This part is a complete single-use centrifuge tube for lab samples, vessel and attached closure in one piece. 20 million are needed a year.

Taking the top face of the holder as datum:
- The hole is 11.0 to 11.6 mm across, with a 0.5 mm chamfer at the face. The tube hangs on the face.
- The hole's last 18 mm tapers at 18° included to a round end and backs the tube.
- Neighbouring holes are 13.5 mm apart on one axis; the other is free.
- Mouth to tip: 39 to 40.6 mm.

It must:
- hold 1.5 mL, also as ice at −80 °C;
- stay shut against 1.5 bar of inside pressure at 100 °C;
- take 25,000 × g at 45° without leaking;
- survive 121 °C steam, open;
- shut with 50 N and open with 35 N, by thumb;
- show volumes from 0.1 to 1.5 mL;
- weigh under 1.2 g.

Steam at 121 °C and a closure that folds on the same piece both point to polypropylene, injection moulded with the cap open. The undersides of collar, strap and cap share one plane, so the mould parts there and no seam crosses the seal.

The hole sets the outside: a 10.8 mm barrel, an 18° cone and a 13.2 mm collar. A wall of about 0.8 mm leaves 1.66 mL below the plug, enough for 1.64 mL of ice, at 1.07 g.

A hollow plug carries a 9.7 mm bead that seals in a 9.5 mm seat. A 9.4 mm ring above it catches the bead if hot pressure lifts the cap. The strap thins to 0.35 mm so that it folds without cracking. The cap's tab reaches 3.1 mm past the collar for the thumb, and a full-thickness bridge ties it to the plug.

Ticks 0.03 mm proud mark seven volumes. Their sloping flanks let them slip from the cavity. Closing force and hot hold need testing.

The model, in build123d:

```python
"""Tube, with its cap open. Z runs up from 0 at the outside of the tip; the holder's top face is at Z = 38 (PARTING)."""

from math import asin, atan, cos, degrees, radians, sin, tan
from build123d import *

HEIGHT = 39.5
COLLAR_D, COLLAR_T = 13.2, 1.5
BARREL_D, SHOULDER_D = 10.8, 10.4
CONE_ANGLE, TIP_R, SHOULDER_R = 9, 2.7, 6
DRAFT, EDGE_R = 3, 0.15
NECK_R = 0.3  # under the collar, where the spin load passes; it lies in the hole's lead-in
PARTING = HEIGHT - COLLAR_T  # the common underside of collar, strap and cap
SHOULDER_Z = TIP_R + (SHOULDER_D / 2 - TIP_R / cos(radians(CONE_ANGLE))) / tan(radians(CONE_ANGLE))
CONE_WALL, TIP_WALL = 0.8, 1
BORE_D, BORE_LOW_D, BORE_DEPTH = 9.15, 8.85, 6
SEAT_DEPTH, RING_DEPTH = 4.8, 2.3
SEAT_D, RING_D = 9.5, 9.4  # at the shut bead, and the retaining ring's crest
RING_FLANK, RING_PLAY = 35, 0.1  # the ring's underside, which catches the bead: degrees to the axis, and room over the shut bead
LEAD_IN, LEAD_IN_DEPTH, SEAL_DRAFT = 0.5, 1.2, 0.6
CAP_X = -21.7
CAP_T, PLATE_T = 1.7, 1.1
CAP_HEEL, CAP_TAB = 7.9, 9.7
CAP_W, RIM_W = COLLAR_D, 0.7
BRIDGE_W = 8  # full thickness from the tab to the plug, to carry the thumb
HEEL_W = 5  # full thickness from the plug to the strap: the cap pivots on the collar here as it shuts
TAB_BEVEL, TAB_LAND = 1.3, 0.3
SPOT_D, SPOT_MOUTH_D, SPOT_T = 2, 3.2, 0.6  # thin centre, for a needle
CAP_FLOOR, CAP_FACE = PARTING + PLATE_T, PARTING + CAP_T
PLUG_D, PLUG_BORE, PLUG_H = 9.4, 8.2, 3.6
BEAD_D, BEAD_LAND, BEAD_BACK = 9.7, 0.1, 0.25
NOSE_D, NOSE_H = 8.8, 0.6
PLUG_TOP, BEAD_DEPTH = CAP_FACE + PLUG_H, PLUG_H - NOSE_H
WEB_T = 0.35
ROOT, PAD_START, PAD_END = (-6.8, 1.3), (-8.1, 0.8), (-9.0, 0.8)
WEB_START, WEB_END, FLARE = (-9.6, WEB_T), (-12.9, WEB_T), (-13.9, 0.85)
STRAP_R = 1
ROOT_W, WEB_W, PAD_R = 5, 4, 0.4
SIDE_TICKS, MIDDLE_TICKS = (0.1, 0.5, 1.0, 1.5), (0.25, 0.75, 1.25)
MIDDLE_L, SIDE_FROM, SIDE_TO, TICK_H = 6.4, 2.9, 4.8, 0.6
PATCH_W, PATCH_H, PATCH_Z = 8, 14.6, 28.7
TICK_RELIEF, PATCH_RELIEF, MARK_FLANK = 0.03, 0.01, 35


def vessel(outline, shoulder_r, wall, floor):
    """A round body from outline (r, z) down to the shoulder, with cone and tip lying wall and floor inside the tube's."""
    angle = radians(CONE_ANGLE)
    ball = (TIP_R - wall + (floor - TIP_R) * sin(angle)) / (1 - sin(angle))
    r, z = ball * cos(angle), floor + ball * (1 - sin(angle))
    shoulder = (shoulder_r, z + (shoulder_r - r) / tan(angle))
    with BuildPart() as body:
        with BuildSketch(Plane.XZ) as half:
            with BuildLine():
                Polyline((0, floor), (0, outline[0][1]), *outline, shoulder, (r, z))
                RadiusArc((r, z), (0, floor), ball)
            make_face()
            fillet(half.vertices().sort_by_distance(shoulder)[0], SHOULDER_R)
        revolve(axis=Axis.Z)
    return body.part


def barrel():
    return vessel([(BARREL_D / 2, PARTING)], SHOULDER_D / 2, 0, 0)


def seat(depth):
    """The point (r, z) of the sealing bore at that depth below the rim."""
    return SEAT_D / 2 + (BEAD_DEPTH - depth) * tan(radians(SEAL_DRAFT)), HEIGHT - depth


def bore():
    lead_in = [(SEAT_D / 2 + LEAD_IN, HEIGHT), seat(LEAD_IN_DEPTH)]
    r, z = seat(BEAD_DEPTH - BEAD_LAND - RING_PLAY)
    ring = [(RING_D / 2, HEIGHT - RING_DEPTH), (RING_D / 2, z + (r - RING_D / 2) / tan(radians(RING_FLANK))), (r, z)]
    taper = [seat(SEAT_DEPTH), (BORE_D / 2, HEIGHT - BORE_DEPTH)]
    return vessel(lead_in + ring + taper, BORE_LOW_D / 2, CONE_WALL, TIP_WALL)


def oval(z, bevel=0, inset=0):
    """The cap's outline at height z, with its draft; bevel shortens the tab."""
    inset += (z - PARTING) * tan(radians(DRAFT))
    with BuildSketch(Plane.XY.offset(z)) as outline:
        with Locations((CAP_X + (CAP_HEEL - CAP_TAB + bevel) / 2, 0)):
            Ellipse((CAP_HEEL + CAP_TAB - bevel) / 2 - inset, CAP_W / 2 - inset)
    return outline.sketch


def cap():
    bead_z, lean = PLUG_TOP - NOSE_H, (PLUG_TOP - CAP_FLOOR) * tan(radians(SEAL_DRAFT))
    with BuildPart() as recess:
        loft([oval(CAP_FLOOR, TAB_BEVEL, RIM_W + EDGE_R), oval(CAP_FACE, TAB_BEVEL, RIM_W)])
        with BuildSketch(Plane.XY.offset(CAP_FLOOR)):
            with Locations((CAP_X, 0)):
                Rectangle(CAP_TAB, BRIDGE_W, align=(Align.MAX, Align.CENTER))
                Rectangle(CAP_HEEL, HEEL_W, align=(Align.MIN, Align.CENTER))
                Circle((PLUG_D + PLUG_BORE) / 4, mode=Mode.SUBTRACT)
        extrude(amount=CAP_T - PLATE_T, taper=DRAFT, mode=Mode.SUBTRACT)
    with BuildPart() as lid:
        # Plate, bevelled under the tab, with a rim, bridge and heel that land on the collar
        loft([oval(PARTING), oval(PARTING + TAB_LAND), oval(CAP_FACE, TAB_BEVEL)], ruled=True)
        fillet(lid.faces().sort_by(Axis.Z)[-1].edges(), EDGE_R)
        add(recess.part, mode=Mode.SUBTRACT)
        # Hollow plug and sealing bead
        with BuildSketch(Plane.XZ.shift_origin((CAP_X, 0, 0))):
            Polygon((PLUG_BORE / 2 - EDGE_R, CAP_FLOOR), (PLUG_D / 2 + EDGE_R, CAP_FLOOR), (PLUG_D / 2, CAP_FLOOR + EDGE_R),
                    (PLUG_D / 2 - lean, bead_z - BEAD_LAND - BEAD_BACK), (BEAD_D / 2, bead_z - BEAD_LAND), (BEAD_D / 2, bead_z),
                    (NOSE_D / 2, PLUG_TOP), (PLUG_BORE / 2 + lean, PLUG_TOP),
                    (PLUG_BORE / 2, CAP_FLOOR + EDGE_R), align=None)
        revolve(axis=Axis((CAP_X, 0, 0), (0, 0, 1)))
        # Piercing spot
        with Locations((CAP_X, 0, PARTING + SPOT_T)):
            Cone(SPOT_D / 2, SPOT_MOUTH_D / 2, PLATE_T - SPOT_T, align=(Align.CENTER, Align.CENTER, Align.MIN), mode=Mode.SUBTRACT)
    return lid.part


def strap():
    start, end = -BARREL_D / 2, CAP_X + CAP_HEEL - RIM_W
    with BuildPart() as hinge:
        # Side view: wedge, pad, web and flare
        with BuildSketch(Plane.XZ.shift_origin((0, 0, PARTING))) as side:
            Polygon((end, 0), (start, 0), (start, ROOT[1]), ROOT, PAD_START, PAD_END, WEB_START, WEB_END, FLARE, (end, FLARE[1]), align=None)
            fillet(side.vertices().filter_by_position(Axis.X, WEB_END[0], ROOT[0]), STRAP_R)
        extrude(amount=ROOT_W, both=True)
        # Plan: a wide root and a narrower web
        with BuildSketch(Plane.XY.offset(PARTING)) as plan:
            with Locations((start, 0)):
                Rectangle(start - PAD_END[0], ROOT_W, align=(Align.MAX, Align.CENTER))
                fillet(plan.vertices().group_by(Axis.X)[0], PAD_R)
                Rectangle(start - end, WEB_W, align=(Align.MAX, Align.CENTER))
        extrude(amount=COLLAR_T, taper=DRAFT, mode=Mode.INTERSECT)
    return hinge.part


def level(millilitres):
    """The height at which the bore holds that volume."""
    room, z = bore(), HEIGHT / 2
    for _ in range(5):
        liquid = room.split(Plane.XY.offset(z), Keep.BOTTOM)
        z += (1000 * millilitres - liquid.volume) / liquid.faces().sort_by(Axis.Z)[-1].area
    return round(z, 1)


def mark(z, x_from, x_to, height=TICK_H, relief=TICK_RELIEF):
    """A low band round the front from x_from to x_to, with sloping flanks that slip from the cavity."""
    slope = tan(radians(CONE_ANGLE)) if z < SHOULDER_Z else (BARREL_D - SHOULDER_D) / 2 / (PARTING - SHOULDER_Z)
    r = SHOULDER_D / 2 + (z - SHOULDER_Z) * slope
    start, end = (degrees(asin(x / max(r, abs(x)))) for x in (x_from, x_to))
    with BuildPart() as band:
        with BuildSketch(Plane.XZ.rotated((0, 0, start - 90))):
            with Locations(Location((r, z), -90 - degrees(atan(slope)))):
                Trapezoid(height + 2 * relief / tan(radians(MARK_FLANK)), 2 * relief, MARK_FLANK)
        revolve(axis=Axis.Z, revolution_arc=end - start)
    return band.part


def graduations():
    middle = [mark(z, -MIDDLE_L / 2, MIDDLE_L / 2) for z in map(level, MIDDLE_TICKS)]
    sides = [mark(z, *span) for z in map(level, SIDE_TICKS) for span in ((-SIDE_TO, -SIDE_FROM), (SIDE_FROM, SIDE_TO))]
    return middle + sides


def writing_patch():
    return mark(PATCH_Z, -PATCH_W / 2, PATCH_W / 2, PATCH_H, PATCH_RELIEF).rotate(Axis.Z, 180)


with BuildPart() as tube:
    # Collar
    with BuildSketch(Plane.XY.offset(PARTING)):
        Circle(COLLAR_D / 2)
    extrude(amount=COLLAR_T, taper=DRAFT)
    fillet(tube.edges().sort_by(Axis.Z)[-1], EDGE_R)
    # Barrel, blended into the collar
    add(barrel())
    fillet(tube.edges().filter_by_position(Axis.Z, PARTING, PARTING).sort_by(SortBy.RADIUS)[0], NECK_R)
    add([strap(), cap(), *graduations(), writing_patch()])
    add(bore(), mode=Mode.SUBTRACT)

result = tube.part
```
